- Job: the core of a hand crimper's head. It holds 4P, 6P and 8P plugs while a ram presses them from below.
- Datum: head centreline x = 0, y toward the nose, z = 0 at mid-thickness.
- Face plates lie 13.3 mm apart. The plug's nose stops on the rear one.
- Pins, 3.9 mm: (±22.3, 22.3), (±22.3, 42), (6.5, 70.5), (-5.5, 70.5).
- A handle straddles each pin at y = 22.3, with walls 8.56 mm apart reaching up to y = 28.6.
- Ram: 34.55 mm wide, stroke 4.55 mm. When shut, its ribs reach y = 56.06, its stop pads y = 50.9 (x = -6.7 and 8.7) and its skirt's foot y = 19.
- Plugs: centres x = 14.3, -13.3, 1; widths 7.65, 9.65, 11.68 mm; 6.6 mm high; latch shoulders 5.89 mm behind the nose. Height at the stop: 5.94 mm.
- A plug guide is fixed by an M2.5 screw at (-21.85, 50.8).
- Load: 2,650 N at the ram, 1,325 N down at each handle pin.
- 50,000 a year; cost matters.

The plugs, the ram and the handle pins must keep their places under load, so I put all their faces in one block. At this volume I press and sinter it in steel, then tap, harden and grind the faces and the ram's ways.

The roof is at y = 62, which gives 5.94 mm over the ribs. Cavities are 7.8, 9.8 and 11.85 mm wide. Ledges 6.8 mm below the roof keep a 6.6 mm plug up when the ram drops. The latch clicks in behind a 25° ramp, 5.7 mm from the rear face. The pocket behind it opens to the rear, so a punch can form it.

Two fingers between the cavities end at y = 50.9 and stop the ram. Toes at y = 14.45 catch its skirt when open.

The legs thin to 8.3 mm tongues inside the handles. Beside the pin hole 5.4 × 8.3 mm remains, so the mean tension is 1325 / 44.8 = 29.6 MPa.

CAD program (CadQuery, mm):

```python
"""Nest plate. With stock: as sintered, before it is tapped and its faces and ways are ground."""

from math import atan2, degrees, radians, sin, tan
import cadquery as cq

GAP = 13.3
EDGE = 26.7
NOSE = 74.9
SIDE, PIVOT_Y, UPPER_Y, TOP_Y = 22.3, 22.3, 42, 70.5
PIVOTS = [(SIDE, PIVOT_Y), (-SIDE, PIVOT_Y)]
UPPER_PINS = [(SIDE, UPPER_Y), (-SIDE, UPPER_Y)]
TOP_PINS = [(6.5, TOP_Y), (-5.5, TOP_Y)]
PIN_HOLE = 4
PLAY = 0.1
THREAD = 2.5
TAP_DRILL = 2.05
CAVITIES = [(-13.3, 9.8, 6, 6.3, 3.4), (1, 11.85, 8, 6.3, 3.4), (14.3, 7.8, 4, 5.2, 2.8)]
ROOF, MOUTH_Y, LEDGE, FINGER_END, CORNER, NEST_R = 62, 53.9, 1, 50.9, 0.4, 0.2
LEDGE_Y, MOUTH_DEPTH, PUNCH_FLAT = ROOF - 6.8, 1.1, 0.2  # inside the mouth the ledges rise to the plug's nose, and end in a flat for the sinter punch
LATCH_STEP, LEVER_ROOM, DEC_LATCH = 1.7, 3.8, 3.3
CATCH, CATCH_ANGLE, POCKET, POCKET_R = 5.7, 25, 2.5, 0.5  # the latch's shoulders, 5.89 behind the nose, click in under a ramp that a pull overcomes
GUIDE_SCREW = (-21.85, 50.8)
GUIDE_THREAD = 7
SWING = 11.5
DRIVE_Y = 27.1
ARM_ANGLE = degrees(atan2(DRIVE_Y - PIVOT_Y, SIDE))
STROKE = DRIVE_Y - PIVOT_Y - SIDE * tan(radians(ARM_ANGLE - SWING))
WAY = 17.3
SKIRT_Y = 19
LEG_END, TONGUE_T, TOE, TOE_H = 29.3, 8.3, 1.8, 2.6  # the nest's legs end in tongues, which carry the handles


def borne(places, way):
    """Holes that carry the crimp keep their whole play, but all on the unloaded side, so that under load the ram lies as drawn."""
    return [(x, y + way * PLAY / 2) for x, y in places]


def mirrored(corners):
    return [(-x, y, r) for x, y, r in reversed(corners)]


def latch_notch(cavity, r, depth=LEVER_ROOM, dec=False):
    """Room for a plug's latch: its shoulders and its lever, which is offset on a DEC plug."""
    x, _, _, shoulders, lever = cavity
    right = [(lever / 2, depth, 0.5), (lever / 2, LATCH_STEP, r), (shoulders / 2, LATCH_STEP, r), (shoulders / 2, 0, r)]
    left = [(-DEC_LATCH, 0, r), (-DEC_LATCH, depth, 0.5)] if dec else mirrored(right)
    return [(x + u, ROOF + v, radius) for u, v, radius in left + right]


def cavity_wall(x, inner):
    """One wall from its ledge, which keeps the plug up, to the roof."""
    return [(inner, LEDGE_Y, NEST_R), (x, LEDGE_Y, NEST_R), (x, ROOF, NEST_R)]


def finger(left, right):
    """Between two cavities; its end stops the ram."""
    end = [(left - LEDGE, FINGER_END, CORNER), (right + LEDGE, FINGER_END, CORNER)]
    return [*cavity_wall(left, left - LEDGE)[::-1], *end, *cavity_wall(right, right + LEDGE)]


CROWN = [(EDGE, 45, 10), (22.9, 64.3, 3), (12.6, NOSE, 4)]
TOE_Y = SKIRT_Y - STROKE  # the toes stop the ram when the tool is open
TONGUE = [(WAY - TOE, TOE_Y, NEST_R), (WAY - TOE, TOE_Y - TOE_H, 0.8), (21, TOE_Y - TOE_H, 3), (EDGE, 19, 5)]
(L6, R6), (L8, R8), (L4, R4) = ((x - w / 2, x + w / 2) for x, w, *_ in CAVITIES)
NEST_TOP = [
    *latch_notch(CAVITIES[0], NEST_R, dec=True), *finger(R6, L8), *latch_notch(CAVITIES[1], NEST_R, 4.5), *finger(R8, L4),
    *latch_notch(CAVITIES[2], NEST_R)]


def outline(corners):
    """A closed outline through corners (x, y, radius), each rounded with its own radius."""
    points = [cq.Vector(x, y) for x, y, _ in corners]
    shape = cq.Workplane("XY")
    for i, (_, _, r) in enumerate(corners):
        corner = points[i]
        back = (points[i - 1] - corner).normalized()
        ahead = (points[(i + 1) % len(points)] - corner).normalized()
        half = back.getAngle(ahead) / 2
        start = corner + back * (r / tan(half))
        middle = corner + (back + ahead).normalized() * (r / sin(half) - r)
        end = corner + ahead * (r / tan(half))
        shape = shape.lineTo(start.x, start.y) if i else shape.moveTo(start.x, start.y)
        shape = shape.threePointArc((middle.x, middle.y), (end.x, end.y))
    return shape.close()


NEST_HOLES = borne(PIVOTS, 1) + UPPER_PINS + TOP_PINS


def nest_outline(stock=0):
    way = WAY - stock
    leg = [(way, TOE_Y, NEST_R), *TONGUE, *CROWN]
    return outline([*leg, *mirrored(leg), *cavity_wall(L6, -way), *NEST_TOP, *cavity_wall(R4, way)[::-1]])


def latch_pocket(x, shoulders, rear):
    """Behind each catch, the room that the latch's shoulders spring into."""
    catch, floor = CATCH - GAP / 2, 0.5
    return (
        cq.Workplane("YZ", origin=(x, ROOF, 0))
        .polyline([(floor, -rear), (POCKET, -rear), (POCKET, catch), (floor, catch + (POCKET - floor) / tan(radians(CATCH_ANGLE)))])
        .close()
        .extrude(shoulders / 2, both=True)
        .edges("not(|X or |Y)")
        .filter(lambda e: e.Center().y > ROOF + 2 * floor)
        .fillet(POCKET_R)
    )


stock = 0

face = GAP / 2 + stock
part = nest_outline(stock).pushPoints(NEST_HOLES).circle(PIN_HOLE / 2).extrude(face, both=True)

for way in (1, -1):  # the legs are thinned to tongues
    part = part.cut(
        cq.Workplane("YZ")
        .center(LEG_END - 10, way * (TONGUE_T / 2 + 5))
        .rect(20, 10)
        .extrude(2 * EDGE, both=True)
        .edges("|X")
        .fillet(0.5)
    )

for x, _, _, shoulders, _ in CAVITIES:
    part = part.cut(latch_pocket(x, shoulders, face))

mouth = GAP / 2 - MOUTH_DEPTH
for x, width, *_ in CAVITIES:  # each mouth leads the plug up onto the ledges
    part = part.cut(
        cq.Workplane("YZ", origin=(x, 0, 0))
        .polyline([(MOUTH_Y, face), (MOUTH_Y + 0.15, mouth), (LEDGE_Y - PUNCH_FLAT, mouth - 1), (LEDGE_Y + 1, mouth - 1), (LEDGE_Y + 1, face)])
        .close()
        .extrude(width / 2, both=True)
    )

if not stock:
    for diameter, depth in ((THREAD, GUIDE_THREAD), (TAP_DRILL, GUIDE_THREAD + 1.5)):
        part = part.cut(cq.Workplane("XY", origin=(*GUIDE_SCREW, face)).circle(diameter / 2).extrude(-depth))

result = part
```
